In a robot's elbow a small servomotor drives the roll axis by a toothed belt. This part carries the motor on the housing's rear face and lets the belt be tensioned.

Datum: motor axis on that face, u sideways, v upright.
- Motor, from inside: 60 mm square, 50 mm pilot, four M4 × 12 screws on a 70 mm circle at 45°, through its 7 mm flange
- Housing: M4 threads at u ±22, v ±39; window v ±32, u −34 to +43
- Driven pulley: at u −111.5, 42 mm lower
- Centre distance adjustable by at least 2 mm either way
- Room: 38 mm to either side of the axis, adjustment included; the motor pulley's hub starts 8.5 mm behind the face
- Peak torque 1.44 N m, about 60 N at the belt
- Closed, dry space; 1,000 a year

A flat plate over the window does the job. I make it 68 × 90 mm, so 13 mm strips above and below the window bear on the housing. Sliding it sideways by 2.5 mm still keeps it at 36.5 mm, inside the 38 allowed.

Four slots, 9.5 × 4.5 mm, give that travel. The pull runs at a slant, so the centre distance changes by 2.5 × 111.5 / 119 = 2.3 mm either way.

The motor's screws come from inside with 5 mm left beyond the flange. A 5 mm steel plate, tapped through, takes seven turns of M4 thread without nuts, and leaves 3.5 mm to the pulley's hub. The middle hole is 50.3 mm, so the pilot locates the motor. Laser cutting makes outline, slots and hole; the threads follow in a jig, then zinc plating.

The part in OpenSCAD (millimetres):

```openscad
// J4 motor plate.

$fn = 96;

CLEAR_M4 = 4.5;  // ISO 273 medium
TAPPED_PLATE_T = 5;

// AC servomotor
SERVO_PILOT = 50;
SERVO_PCD = 70;
SERVO_SCREW = 4;

PLATE = [68, 90];
CORNER_R = 6;
SLOT_L = CLEAR_M4 + 5;
J4_SLOTS = [for (sy = [1, -1], sz = [1, -1]) [sy * 22, sz * 39]];

eps = 0.01;

module outline(size, r) {
    offset(r = r)
        square([size.x - 2 * r, size.y - 2 * r], center = true);
}

// Slot along x, measured over its round ends.
module slot(length, width) {
    hull()
        for (side = [-1, 1])
            translate([side * (length - width) / 2, 0])
                circle(d = width);
}

module plate() {
    linear_extrude(TAPPED_PLATE_T)
        difference() {
            outline(PLATE, CORNER_R);
            circle(d = SERVO_PILOT + 0.3);
            for (at = J4_SLOTS)
                translate(at)
                    slot(SLOT_L, CLEAR_M4);
        }
}

module motor_screws() {
    for (k = [0:3])
        rotate([0, 0, 45 + 90 * k])
            translate([SERVO_PCD / 2, 0, -eps])
                cylinder(d = SERVO_SCREW, h = TAPPED_PLATE_T + 2 * eps);
}

difference() {
    plate();
    motor_screws();
}
```
